A service robot's battery must stay put when the robot brakes, bumps over a joint or is carried tilted to a van.

- The pack measures 68 x 134 mm and is 76 mm high, with rounded corners. It weighs 1.25 kg, and its leads leave at the top.
- It stands on a flat 4 mm aluminium floor with two tapped M4 holes, 110 mm apart on the pack's long middle line.
- Two hook-and-loop straps, 20 mm wide and 1.2 thick, go right round pack and holder, 70 mm apart.
- Jolts reach 3 g, about 37 N in any direction.
- A caretaker changes the pack by hand, from above, without unscrewing the holder.
- Indoor use; 20 a year.

The straps hold the pack down, so the holder only has to stop it from sliding. A low tray does that: 20 mm high, with 2 mm walls and 1 mm of play round the pack. At twenty a year a mould could never pay, so I print it in PA12.

The floor is 4 mm thick, which takes the countersunk heads of two M4 screws below the pack. Across its underside run two channels, 21 mm wide and 1.4 deep, so the straps pass beneath while the cradle still lies flat. Where they come up, the side walls are cut away over their full height, and each strap lies directly against the pack. A window of 50 x 34 mm in the middle of the floor saves material where nothing is fixed.

The model, in FreeCAD:

```python
"""Battery cradle."""

import FreeCAD as App
import Part
from FreeCAD import Vector

SIDES = (1, -1)
CLEAR = {2.5: 2.9, 3: 3.4, 4: 4.5, 5: 5.5}  # ISO 273, medium
SINK = 2.24  # ISO 10642: head over thread
BATTERY = (68, 134, 76)
CRADLE_WALL, CRADLE_FLOOR, CRADLE_H, CRADLE_PLAY, CRADLE_BOLTS = 2, 4, 20, 1, 110
STRAP_W, STRAP_T, STRAPS_APART = 20, 1.2, 70


def centred_box(length, width, height, x=0, y=0, z=0):
    """Box centred on x and y, standing on z."""
    return Part.makeBox(length, width, height, Vector(x - length / 2, y - width / 2, z))


def rounded_box(length, width, height, radius, z=0):
    """Centred box with rounded upright edges."""
    box = centred_box(length, width, height, z=z)
    upright = [e for e in box.Edges if e.BoundBox.ZLength > height / 2]
    return box.makeFillet(radius, upright)


wide, long = (size + 2 * CRADLE_PLAY for size in BATTERY[:2])
cradle = rounded_box(wide + 2 * CRADLE_WALL, long + 2 * CRADLE_WALL, CRADLE_H, 6)
cradle = cradle.cut(rounded_box(wide, long, CRADLE_H, 6 - CRADLE_WALL, CRADLE_FLOOR))

for side in SIDES:  # each strap passes under the floor and up through the walls
    y = side * STRAPS_APART / 2
    cradle = cradle.cut(centred_box(2 * wide, STRAP_W + 1, STRAP_T + 0.2, y=y))
    for s in SIDES:
        x = s * (BATTERY[0] / 2 + CRADLE_WALL)
        cradle = cradle.cut(centred_box(2 * CRADLE_WALL, STRAP_W + 1, CRADLE_H, x, y))

cradle = cradle.cut(rounded_box(wide - 20, STRAPS_APART - STRAP_W - 16, CRADLE_FLOOR, 5))

sink_radius = SINK * 4 / 2
for s in SIDES:
    y = s * CRADLE_BOLTS / 2
    cradle = cradle.cut(Part.makeCylinder(CLEAR[4] / 2, CRADLE_H, Vector(0, y, -1)))
    # a 90 degree countersink is as deep as its radius
    cradle = cradle.cut(Part.makeCone(0, sink_radius, sink_radius, Vector(0, y, CRADLE_FLOOR - sink_radius)))

result = cradle.removeSplitter()
Part.show(result)
```
